Front cover of a panning sewer camera head, one per camera, 200 a year. Origin: lens axis at the head's front rim; the pan axis is vertical, 28.5 mm behind.
- Lens window 32 × 2.5 mm, bonded, front face exactly 5.5 ahead of the rim, where a wiper touches it. Clear view at least 28 mm.
- Four bonded lamp windows, 6.7 wide and 2 thick, curved on 22.5 mm radius at 0°, 90°, 180°, 270°; centre lines span 46°. LEDs lie right behind the rim plane.
- Four M2.5 countersunk screws at (±18.7, ±25).
- The head's cord seal surrounds the lamps; its inner edge is at 25.9 mm radius. Keep openings in the back inside it.
- Fork arms above and below are 58.6 mm apart.
- The head turns right round past the wiper's holder, 48.5 mm from the pan axis; the 1.5 mm blade must fold between them.
- 1 bar outside, grit. The head is filled with nitrogen: allow for 1 bar inside as well, as in the crawler's body, with the camera in air.

The wiper fixes how far the window stands out, and the same turn sweeps the plate's corners past the blade. A plain 62 mm wide plate, 5.5 mm thick, would leave about 2.5 mm there. I slope both sides down to 2 mm at the edge, and the gap grows to 5 mm, enough for the blade to fold.

It is milled from stainless steel. The face is scrubbed by grit, and some sections are thin: 0.8 mm under the lamp windows and 1 mm between a screw's recess and the edge.

The lens sits in a 32.2 mm pocket on a ledge round a 29 mm opening. The lamp pockets are 7 mm wide with 5 mm openings, so each window has a 1 mm ledge to bond to. Those openings end at 25 mm radius, inside the seal. Water pressure pushes the windows home, but the nitrogen pushes them outward, and in air only the bond holds them. At 1 bar that is about 66 N on the lens and 11 N on each lamp window, or some 0.5 MPa on the bond at most. A structural epoxy bears many times that; a soft sealant won't do. At 58 mm high the plate clears each fork arm by 0.3 mm. The screw heads end flush or lower, out of the wiper's way.

The part in build123d (millimetres):

```python
"""Face plate. The origin lies where the lens axis crosses the pan axis; x runs across, y up, z forward. The head's front rim is at z = 28.5."""

import math
from build123d import *

CLEARANCE = {1.6: 1.8, 2: 2.4, 2.5: 2.9, 3: 3.4, 4: 4.5, 5: 5.5, 6: 6.6}
SUNK_HEAD = 2.24  # head diameter of a countersunk screw, in thread diameters
DRILL_POINT = 140
LEAD_IN = 0.5
HEAD_H = 29
HEAD_FRONT = 28.5
FACE_HALF, FACE_FLAT, FACE_FRONT, FACE_EDGE, FACE_SCREW = 31, 17, 34, 30.5, (18.7, 25)
WINDOW_D = 32
WINDOW_T = 2.5
LAMP_R = 22.5
LAMP_W = 7
LAMP_SPAN = 23
LAMP_FLOOR = 29.3
UP = (0, 0, 1)
LEFT = (1, 0, 0)
BACK = (0, 1, 0)
CUT = Mode.SUBTRACT


def at(point, way=UP, x=None):
    """The place at a point whose z axis runs along way."""
    return Plane(point, x_dir=x, z_dir=way).location


def polar(radius, degrees):
    return radius * math.cos(math.radians(degrees)), radius * math.sin(math.radians(degrees))


def outline(*corners):
    """A polygon; a corner (x, y, r) is rounded."""
    face = Face(Wire.make_polygon([c[:2] for c in corners]))
    for x, y, r in (c for c in corners if len(c) == 3):
        face = face.fillet_2d(r, [face.vertices().sort_by_distance((x, y, 0))[0]])
    return face


def both_sides(*corners):
    """A polygon from the corners of its half at +x."""
    return outline(*corners, *[(-c[0], *c[1:]) for c in reversed(corners)])


def prism(face, axis, start, end, mode=Mode.ADD):
    """Extrudes a sketch along an axis. Its x and y are y and z for "x", x and z for "y"."""
    plane = {"x": Plane.YZ.offset(start), "y": Plane.XZ.offset(-start), "z": Plane.XY.offset(start)}[axis]
    extrude(plane.location * face, end - start, dir={"x": LEFT, "y": BACK, "z": UP}[axis], mode=mode)


def holes(points, way, profile):
    """Cuts holes of the profile (radius, depth) at points of a face that looks along way."""
    corners = [(0, 0), *profile] + [(0, profile[-1][1])] * bool(profile[-1][0])
    cutter = Solid.revolve(Face(Wire.make_polygon([(r, 0, -depth) for r, depth in corners])), 360, Axis.Z)
    add([at(p, way) * cutter for p in points], mode=CUT)


def drill_point(d, depth):
    return [(d / 2, depth), (0, depth + d / 2 / math.tan(math.radians(DRILL_POINT / 2)))]


def drilled(points, way, d, depth, blind=False):
    holes(points, way, [(d / 2, 0), *(drill_point(d, depth) if blind else [(d / 2, depth)])])


def bored(points, way, d, depth):
    """A seat with a lead-in."""
    holes(points, way, [(d / 2 + LEAD_IN, 0), (d / 2, LEAD_IN), (d / 2, depth)])


def lamp_slot(width, middle=0):
    """A curved slot on the lamp circle."""
    r, spot = width / 2, lambda radius, a: Vector(*polar(radius, middle + a))
    arcs = [[spot(LAMP_R + s * r, a) for a in (-LAMP_SPAN, 0, LAMP_SPAN)] for s in (1, -1)]
    ends = [[spot(LAMP_R + r, s * LAMP_SPAN), spot(LAMP_R, s * LAMP_SPAN) + spot(r, s * (LAMP_SPAN + 90)), spot(LAMP_R - r, s * LAMP_SPAN)] for s in (1, -1)]
    return Face(Wire([Edge.make_three_point_arc(*points) for points in arcs + ends]))


FACE_SCREW_Z = FACE_FRONT - 1.1

with BuildPart() as plate:
    prism(both_sides((FACE_HALF, HEAD_FRONT), (FACE_HALF, FACE_EDGE), (FACE_FLAT, FACE_FRONT)), "y", -HEAD_H, HEAD_H)
    bored([(0, 0, FACE_FRONT)], UP, WINDOW_D + 0.2, WINDOW_T)
    drilled([(0, 0, FACE_FRONT)], UP, WINDOW_D - 3, FACE_FRONT - HEAD_FRONT)
    for middle in range(0, 360, 90):
        prism(lamp_slot(LAMP_W, middle), "z", LAMP_FLOOR, FACE_FRONT, CUT)
        prism(lamp_slot(LAMP_W - 2, middle), "z", HEAD_FRONT, LAMP_FLOOR, CUT)
    spots = [(s * FACE_SCREW[0], e * FACE_SCREW[1]) for s in (-1, 1) for e in (-1, 1)]
    sink, hole = FACE_FRONT - FACE_SCREW_Z + SUNK_HEAD * 2.5 / 2, CLEARANCE[2.5] / 2
    holes([(x, y, FACE_FRONT) for x, y in spots], UP, [(3, 0), (3, sink - 3), (hole, sink - hole), (hole, FACE_FRONT - HEAD_FRONT)])

result = plate.part
```
